Small hand valves on an air-driven glove have a turning plug that drops into the body from above. Your part stops it from coming out again, for good, and turns with it.

Datum is the plug's lower end face, which stands 0.2 mm below the body. The plug is acetal and has a blind hole there, 3 mm across and 4.4 mm deep, with a small lead-in. The body's hole round the plug is 6.2 mm across, and its underside is 10.8 mm across. Air at up to 120 kPa can push the plug upward with 7 N, and users will tug at the handle too. A wrist band passes 2.8 mm below the plug's end. The valve makes quarter turns by hand. Ten per set, half a million a year.

It is a headed pin: a 10 mm disc that can't pass the 6.2 mm hole, on a stem that is welded into the plug. Acetal is hard to glue but welds to itself by ultrasound, so the keeper is moulded in the plug's material.

The stem is 2.9 mm across, an easy fit in the 3 mm hole. At its root a step 3.4 mm across and 0.6 mm high is 0.2 mm over size all round; it melts into the hole's wall. That ring is about π x 3 x 0.6 = 5.7 mm², so 7 N shears it with 1.2 MPa. The stem is 4 mm long and leaves 0.4 mm at the bottom of the hole, so it can't touch before the disc seats.

The disc is 1.4 mm thick, which leaves 1.4 mm above the wrist band. Its rim tapers by 0.3 mm, so it leaves the mould easily and has no sharp lower edge.

The part in FreeCAD (millimetres):

```python
"""Valve keeper."""

import FreeCAD as App
import Part
from FreeCAD import Vector

LEAD = 0.3  # lead-in chamfers
SHEAR, SHEAR_L = 0.2, 0.6  # ultrasonic welds in acetal: a step on the stud, this much over size on the radius and so long, melts into its hole
BOND = 0.05  # play on the radius of a stud that is welded in
KEEPER_D, KEEPER_T, STEM_D, STEM_L = 10, 1.4, 3, 4

profile = Part.makePolygon([
    Vector(0, 0, -KEEPER_T),
    Vector(KEEPER_D / 2 - LEAD, 0, -KEEPER_T),
    Vector(KEEPER_D / 2, 0, 0),
    Vector(STEM_D / 2 + SHEAR, 0, 0),
    Vector(STEM_D / 2 + SHEAR, 0, SHEAR_L),
    Vector(STEM_D / 2 - BOND, 0, SHEAR_L + SHEAR),
    Vector(STEM_D / 2 - BOND, 0, STEM_L - LEAD),
    Vector(STEM_D / 2 - LEAD, 0, STEM_L),
    Vector(0, 0, STEM_L),
    Vector(0, 0, -KEEPER_T),
])
keeper = Part.Face(profile).revolve(Vector(0, 0, 0), Vector(0, 0, 1), 360)

result = keeper
Part.show(result)
```
